- Backbone of a 650 g racing quadcopter; 300 a year. Datum: centre of the top face, z up.
- Motors stand on top at (±70.7, ±70.7). Their feet are tapped M3 on a 16 or 19 mm circle, along x and y; three screws suffice. A turning screw head, 4.7 mm across, reaches 0.7 mm below each foot.
- An 8.2 mm wide wire sleeve lies along the top from each motor.
- Boards: four M3 screws rise on a 30.5 mm square, flush below.
- The battery hangs below centre. Its 20 × 1.6 mm strap crosses along y, off the battery's seat and the boards.
- Legs: M3 at (±27.5, ±10), heads against z = -3, shoulders against z = -8.5 near (±29, ±26). Heads end 4.5 mm behind their screws, point 5° outward from y and must not swivel freely.
- 100 N upward at one motor: no permanent bend, no splinters if broken.

Splinters rule out carbon plate, so this is aluminium A356, heat-treated to T6. Milling a 168 mm square slab would turn most of it to chips; investment casting gives the shape directly, and a ceramic core forms the 23.6 × 3.5 mm strap tunnel.

The arms are 9.8 mm wide, enough for the wire sleeve. They are 8.5 mm deep to 40 mm radius, then taper to 4.5 mm at 89 mm. At the root, 100 N × 66 mm on 105 mm³ gives 63 MPa, against a yield of about 185 MPa. A flat 4.5 mm arm would see 200 MPa.

Slots 3.2 mm wide take both motor circles, and a 7.5 mm hole clears the turning screw head. The board screws run in tapped holes, countersunk below; 1.95 mm of metal separates each thread from the tunnel. Tabs 3 mm thick carry the legs. A 1.5 mm wedge under each tab stands 0.25 mm from the leg heads and stops them within a few degrees.

The model, in CadQuery:

```python
"""Frame."""

import math
import cadquery as cq

MOTOR_R = 100  # true X, 200 across the diagonal
ARMS = (225, 315, 45, 135)  # near left, near right, far right, far left
STACK = 30.5  # standard M3 board pattern
ARM_W, PLATE_T, ROOT_T, BLEND_R = 9.8, 4.5, 8.5, 29
KEEL_INSET, KEEL_FLAT_R, KEEL_END_R = 0.7, 40, 89
PAD_R, PAD_LOBE_AT, PAD_LOBE_R, PAD_FILLET = 8.8, 9.8, 3.6, 2.5
FLARE_FROM, FLARE_FILLET = 79, 50
MOTOR_PCD, SLOT_PCD = 16, 19  # standard 16 and 19 motor patterns, three screws of the four
RELIEF_D = 7.5  # room for the shaft screw
TAB_X, TAB_W, TAB_T, TAB_R = 32, 26, 3, 1.5
LEG_X, LEG_Y, M3_CLEAR = 27.5, 10, 3.2
STOP_H, STOP_GAP = 1.5, 0.25  # wedge under each tab that clocks two legs
TUNNEL_W, TUNNEL_H, TUNNEL_ROOF = 23.6, 3.5, 2.7
SINK_D = 6.72  # ISO 10642 M3: the stack screws lie flush with the underside
DIMPLE_AT, DIMPLE_D, DIMPLE_H = 28.5, 3, 0.3
LEG_SPLAY = 5
LEG_BACK = 4.5


def polar(r, angle):
    return r * math.cos(math.radians(angle)), r * math.sin(math.radians(angle))


def corners(body, test):
    return body.edges("|Z").filter(lambda e: test(e.Center().x, e.Center().y))


def cross(inset, reach, depth):
    arm = cq.Workplane("XY").rect(2 * reach, ARM_W - 2 * inset).extrude(-depth)
    body = arm.rotate((0, 0, 0), (0, 0, 1), 45).union(arm.rotate((0, 0, 0), (0, 0, 1), -45))
    return corners(body, lambda x, y: math.hypot(x, y) < ARM_W).fillet(BLEND_R + inset)


def pad():
    """The far right arm's end: three lobes, and a plain flare on the flank that faces sideways."""
    half, (dx, dy) = ARM_W / 2, polar(PAD_LOBE_AT, 45)
    run, rise = MOTOR_R + dx - FLARE_FROM, dy - half
    flare = math.degrees(math.atan2(rise, run) + math.asin(PAD_LOBE_R / math.hypot(run, rise)))
    nx, ny = polar(PAD_LOBE_R, flare + 90)
    body = (
        cq.Workplane("XY")
        .polyline([(BLEND_R * 2, -half), (MOTOR_R, -half), (MOTOR_R + dx, dy), (MOTOR_R + dx + nx, dy + ny), (FLARE_FROM, half), (BLEND_R * 2, half)])
        .close()
        .extrude(-PLATE_T)
        .pushPoints([(MOTOR_R, 0)])
        .circle(PAD_R)
        .extrude(-PLATE_T)
        .pushPoints([(MOTOR_R + dx, dy), (MOTOR_R + dx, -dy), (MOTOR_R - dx, -dy)])
        .circle(PAD_LOBE_R)
        .extrude(-PLATE_T)
    )
    body = corners(body, lambda x, y: abs(x - FLARE_FROM) < 0.01).fillet(FLARE_FILLET)
    body = corners(body, lambda x, y: abs(math.hypot(x - MOTOR_R, y) - PAD_R) < 0.01 and x < MOTOR_R + PAD_R - 0.01 or FLARE_FROM < x < MOTOR_R and abs(y + half) < 0.01).fillet(PAD_FILLET)
    return body.rotate((0, 0, 0), (0, 0, 1), 45)


def stop():
    """The wedge between the heads of two legs."""
    slope, y = math.tan(math.radians(LEG_SPLAY)), LEG_Y - (LEG_BACK + STOP_GAP) / math.cos(math.radians(LEG_SPLAY))
    x0, x1 = TAB_X / 2, TAB_X - TAB_R
    y0, y1 = y - slope * (x0 - LEG_X), y - slope * (x1 - LEG_X)
    return (
        cq.Workplane("XY")
        .polyline([(x0, -y0), (x1, -y1), (x1, y1), (x0, y0)])
        .close()
        .extrude(-TAB_T - STOP_H)
    )


def frame_casting():
    """The frame without its holes. Its top is z = 0."""
    below_keel = (
        cq.Workplane("XZ")
        .polyline([(KEEL_FLAT_R, -ROOT_T), (KEEL_END_R, -PLATE_T), (2 * MOTOR_R, 0), (2 * MOTOR_R, -2 * ROOT_T), (KEEL_FLAT_R, -2 * ROOT_T)])
        .close()
        .revolve(360, (0, 0, 0), (0, 1, 0))
    )
    pads = pad().mirror("XZ", union=True).mirror("YZ", union=True)
    plate = cross(0, BLEND_R * 2 + 1, PLATE_T).union(pads)
    tabs = cq.Workplane("XY").rect(2 * TAB_X, TAB_W).extrude(-TAB_T).edges("|Z").fillet(TAB_R)
    tunnel = (
        cq.Workplane("XZ")
        .center(0, -TUNNEL_ROOF - TUNNEL_H / 2)
        .slot2D(TUNNEL_W, TUNNEL_H)
        .extrude(BLEND_R, both=True)
    )
    return (
        cross(KEEL_INSET, MOTOR_R, ROOT_T)
        .cut(below_keel)
        .union(plate)
        .union(tabs)
        .union(stop().mirror("YZ", union=True))
        .cut(tunnel)
    )


MOTORS = [polar(MOTOR_R, a) for a in ARMS]
POSTS = [polar(STACK / math.sqrt(2), a) for a in ARMS]
DIMPLES = [polar(DIMPLE_AT, a) for a in ARMS]
TAB_HOLES = [(sx * LEG_X, k * LEG_Y) for sx in (-1, 1) for k in (-1, 0, 1)]

SLOT_AT = (MOTOR_PCD + SLOT_PCD) / 4
SLOT_L = (SLOT_PCD - MOTOR_PCD) / 2 + M3_CLEAR
SLOTS_X = [(x + math.copysign(SLOT_AT, x), y) for x, y in MOTORS]
SLOTS_Y = [(x, y + s * SLOT_AT) for x, y in MOTORS for s in (-1, 1)]

result = (
    frame_casting()
    .copyWorkplane(cq.Workplane("XY"))
    .pushPoints(MOTORS)
    .hole(RELIEF_D)
    .pushPoints(SLOTS_X)
    .slot2D(SLOT_L, M3_CLEAR)
    .cutBlind(-ROOT_T)
    .pushPoints(SLOTS_Y)
    .slot2D(SLOT_L, M3_CLEAR, 90)
    .cutBlind(-ROOT_T)
    .pushPoints(TAB_HOLES)
    .hole(M3_CLEAR)
    .pushPoints(DIMPLES)
    .hole(DIMPLE_D, DIMPLE_H)
    .copyWorkplane(cq.Workplane("YX", origin=(0, 0, -ROOT_T)))
    .pushPoints(POSTS)
    .cskHole(3, SINK_D, 90)  # tapped M3 for the stack screws
)
```
